The bed of a delta 3D printer lies on three force sensors, which feel the nozzle touch it. Positions are from the machine's centre, for the rear corner (y outward); the other two corners repeat them at 120°.

- Below lies a base with sides 104 mm from the centre and corners of radius 38. Its rim is 1.5 mm under the bed and must stay clear.
- Two 8 mm rods pass at x ±22.5, y 147, in 10.2 mm collars that rise 1.4 mm above the bed's underside.
- Two strands of 6 mm wide belt pass at x ±6.4, y 147.
- A sensor pad bears at (-37.5, 124).
- A pressed-in stud, 4.2 mm thick, pulls down at (-32, 113).
- A 0.5 mm print film is stuck on top.
- A 3 N touch at the centre bends it by at most 0.05 mm; it also takes 20 N there.
- Hands meet its rim.
- 3,000 a year.

Stiffness under the nozzle sets the thickness. I use 3.04 mm levelled 5052-H32 sheet. Treated as a round plate carried at the pads' radius of 130 mm, it bends about 0.014 mm under 3 N. Three point supports make that worse, but leave room below 0.05 mm. A 2 mm plate would bend 3.5 times as much, 0.048 mm before that allowance, so it fails.

The outline follows the base, so the two edges line up. Laser cutting makes outline and holes in one go, with no tool to pay for. The rod holes are 11.2 mm, which leaves 0.5 mm round each collar. One slot of 24 x 8.5 mm passes both belt strands, with 1.25 mm beside their edges, and keeps 4.9 mm of metal to each rod hole. The stud holes are 4.2 mm, for the press fit.

A mill then breaks the outer rim by 0.3 mm on both faces, because hands touch it.

The model, in CadQuery:

```python
"""Bed plate."""

import cadquery as cq

TOWER_TURNS = (120, 240, 0)  # A front left, B front right, C rear
TOWER_R, ROD_PITCH = 147, 45
SIDES = (-1, 1)
EDGE_BREAK = 0.3
SIDE = 104
CORNER_R = 38
PLATE_T = 3.04
PLATE_ROD_HOLE, PLATE_SLOT = 11.2, (24, 8.5)
STUD_AT = (-32, 113)
STUD_D = 4.2


def triangle(side, radius, thickness):
    """The machine's plan: three sides at that distance from the centre, with round corners."""
    return (
        cq.Workplane("XY")
        .transformed(rotate=(0, 0, 90))
        .polygon(3, 4 * side)
        .extrude(thickness)
        .edges("|Z")
        .fillet(radius)
    )


plate = triangle(SIDE, CORNER_R, PLATE_T)
plate = plate.faces("|Z").edges().chamfer(EDGE_BREAK)  # the hand meets the rim all round

tower_holes = (
    cq.Workplane("XY")
    .pushPoints([(side * ROD_PITCH / 2, TOWER_R) for side in SIDES])
    .circle(PLATE_ROD_HOLE / 2)
    .extrude(PLATE_T)
    .pushPoints([(0, TOWER_R)])
    .slot2D(*PLATE_SLOT)
    .extrude(PLATE_T)
    .pushPoints([STUD_AT])
    .circle(STUD_D / 2)
    .extrude(PLATE_T)
)
for turn in TOWER_TURNS:
    plate = plate.cut(tower_holes.rotate((0, 0, 0), (0, 0, 1), turn))

result = plate
```
